A toy workbench stands on four legs, and this is the right-hand version, 40,000 a year. Heights are from the floor, sideways positions from the leg's centre line.

- The worktop's underside is at 478 mm.
- The leg's inner face lies against a 15 mm apron. Two 8 mm dowels stand 10 mm out of it, 5 mm inboard, 9 and 41 mm below the leg's top.
- Two countersunk M4 x 60 bolts (heads 9 mm) pass through leg and apron, 4.5 mm outboard, 17 and 37 mm below the top. Their nuts reach from 31 to 39 mm behind the leg's inner face; the bolt holes end at 43.
- A tray hangs on a countersunk M6 bolt (head 13.4 mm) at 129 mm on the centre line. Its 9 mm sleeve nut stands 3 mm into the leg.
- The worktop overhangs the inner face by 27 mm.
- A child's shove puts 25 N sideways on the foot, in any direction. No splinters.

The bolts settle the thickness. An M4 x 60 must pass its nut, which ends 39 mm behind the leg, without hitting the hole's end at 43, so the leg may be 17 to 21 mm thick. I take 18, and 30 wide.

It is pine strip with its long edges rounded to R2, cut to 478 mm, drilled in a jig, tumbled and varnished. One section from end to end means no shaping. But the saw leaves the edges round the foot's end sharp, and they could splinter when the bench is dragged or lifted. Tumbling breaks them before the varnish goes on; the model draws them square.

The dowel holes are 11 mm deep, 1 mm more than the dowels need, and leave 7 mm of wood in front. The shove is worst at the lower dowel hole: 25 N x 437 mm = 10.9 N m, about 9 MPa in what is left of the section, which is little for pine.

All three bolt heads sink flush into the front, where children brush past. Behind the tray bolt a 9.5 mm hole, 5 mm deep, takes the sleeve, so the sleeve and not the bolt's thread carries the tray. Bolts and dowels sit off centre, so left and right legs differ.

The model, in CadQuery:

```python
"""Right leg."""

from math import radians, tan
import cadquery as cq

EDGE_R = 2
TIP_ROOM = 1  # beyond the dowels' ends
M6_HOLE = 6.6
M6_HEAD = 13.4
M4_HOLE = 4.5
M4_HEAD = 9
SLEEVE_HOLE = 9.5
SLEEVE_SEAT, DRILL_POINT = 5, 118  # in the legs
DOWEL_L = 25
TOP_T = 12
TOP_Z = 490
FRAME_L = 532
LEG_W, LEG_T, LEG_H = 30, 18, TOP_Z - TOP_T
LEG_X = (FRAME_L - LEG_W) / 2
APRON_T = 15
SIDE_T = 21
SIDE_X = (FRAME_L - SIDE_T) / 2
FRAME_BOLT_DROPS = (17, 37)
LEG_DOWEL_D, LEG_DOWEL_X, LEG_DOWEL_DROPS = 8, LEG_X - 5, (9, 41)  # two dowels hold each leg square to its apron
TRAY_Z = 129

front = cq.Workplane("XZ", origin=(0, -LEG_T / 2, 0))  # local (x, z)
back = cq.Workplane("ZX", origin=(0, LEG_T / 2, 0))  # local (z, x)
side = 1

bolts = [(side * (SIDE_X - LEG_X), LEG_H - drop) for drop in FRAME_BOLT_DROPS]
dowels = [(LEG_H - drop, side * (LEG_DOWEL_X - LEG_X)) for drop in LEG_DOWEL_DROPS]

drill_tip = cq.Solid.makeCone(
    SLEEVE_HOLE / 2,
    0,
    SLEEVE_HOLE / 2 / tan(radians(DRILL_POINT / 2)),
    pnt=cq.Vector(0, LEG_T / 2 - SLEEVE_SEAT, TRAY_Z),
    dir=cq.Vector(0, -1, 0),
)

result = (
    cq.Workplane("XY")
    .box(LEG_W, LEG_T, LEG_H, centered=(True, True, False))
    .edges("|Z")
    .fillet(EDGE_R)
    .copyWorkplane(front)
    .pushPoints(bolts)
    .cskHole(M4_HOLE, M4_HEAD, 90)
    .copyWorkplane(back)
    .pushPoints(dowels)
    .hole(LEG_DOWEL_D, DOWEL_L - APRON_T + TIP_ROOM)
    .copyWorkplane(front)
    .pushPoints([(0, TRAY_Z)])
    .cskHole(M6_HOLE, M6_HEAD, 90)
    .copyWorkplane(back)
    .pushPoints([(TRAY_Z, 0)])
    .hole(SLEEVE_HOLE, SLEEVE_SEAT)
    .cut(drill_tip)
)
```
